On a ball-guided carriage, a plastic cap at each end leads the balls from the loaded groove into the return bore. If the cap sits off its place, the balls meet a step. This piece locates the cap, two to a cap.

- Carriage: a seat 4.5 mm across and 2 mm deep, with an M3 thread going on below it.
- Cap: acetal, 9 mm thick, with a 4.5 mm hole right through, in line with the seat.
- An M3 screw passes down the same line and bears on a 1 mm steel plate that lies on the cap's outer face.
- The screw must clamp the cap firmly, yet must not crush it if someone overtightens.
- Greased, indoors; 800 a year.

Location and clamping share one line, so the piece is a hollow dowel with the screw inside it.

Outside it is 4.46 mm, a 0.04 mm slip fit in both 4.5 mm holes. The bore is 3.2 mm, which clears the M3 screw and leaves a 0.63 mm wall.

The length does the second job. Seat and cap together are 11 mm deep, and the sleeve is 10.9 mm. The screw first squeezes the acetal by 0.1 mm, which clamps it. Then the steel plate lands on the sleeve, and any further tightening goes through steel.

It is turned, drilled and parted from free-cutting bar, quick work for 800 a year.

The part in build123d (millimetres):

```python
"""Cap sleeve 86."""

from types import SimpleNamespace as Sizes
from build123d import *

KK86 = Sizes(
    size=86, model="86", axis=23,
    rail_w=86, rail_h=31, channel_w=64, floor=13, trough_w=30, trough_z=6, ledge_z=19,
    first_hole=70, rows=46, rail_bolt=6,
    end_bolt=5, end_bolt_at=(37, 11.5),
    ball=6, ball_at=(31.6, 22), ball_return=9, balls=27, guide_d=5, wire=0.8,  # balls: in one circuit
    body=70, top=46, top_w=60, block_w=62.4, belly_w=27, relief_w=30, table=46, table_bolt=6, table_depth=12,
    table_x=(-23, 23), accessory_x=0, flag_x=17, dowel_x=10,
    cap=9, cap_bolt=3, cap_bolt_l=16, cap_bolt_at=(17.5, 33), nipple=4, nipple_z=39, nipple_out=9, plug_l=6, lip_w=7, lip_bolts_x=(-16, 16), lip_bolt_z=39,
    screw=15, lead=10, track_r=1.6,
    nut_d=26, nut_l=56, ring=(28, 6), key_l=4,
    fixed=(10, 26, 8), support=(8, 19, 6), clip=(6, 12, 0.7), spigot=2, spacer=(14, 5), locknut=(18, 8), stub=(8, 49),
    cover=(40, 19, 32), cover_t=5, cover_bolt_l=12, cover_bolt_at=(16.5, 6), bumper=(12, 13.5), bumper_at=(26, 37),
    housing_l=87, housing_w=84, housing_z=(0.5, 53), flange_z=-7, wall=21, flange=11, window_w=62, window_z=(3, 42), window_r=8.5,
    lid_bolt=4, lid_y=36, plate_t=13, plate_z=(0.5, 45),  # housing and end plate stand clear of what the rail lies on
    coupling=(38, 42, 13), coupling_x=35, clamp_bolt=(4, 12), clamp_at=(12.5, 4),
    frame=60, pilot=50, motor_pcd=70, motor_bolt=5, shaft=(14, 30), motor_flange=10, motor_plate=0)  # the usual 60 mm servo flange
SLEEVE, SLEEVE_IN, SLEEVE_PLAY = {2.5: 4, 3: 4.5}, 2, 0.04  # seats of the hollow dowels that locate a cap, by thread, and their depth in the block
LOW = (Align.CENTER, Align.CENTER, Align.MIN)


def cap_sleeve(k):
    """Outside, bore and length. A hollow dowel: it ends 0.1 under the cap's face, so the screw clamps the cap but can't crush it."""
    return SLEEVE[k.cap_bolt] - SLEEVE_PLAY, k.cap_bolt + 0.2, SLEEVE_IN + k.cap - 0.1


def sleeve(outside, bore, length):
    with BuildPart() as part:
        Cylinder(outside / 2, length, align=LOW)
        Cylinder(bore / 2, length, align=LOW, mode=Mode.SUBTRACT)
    return part.part


result = sleeve(*cap_sleeve(KK86))
```
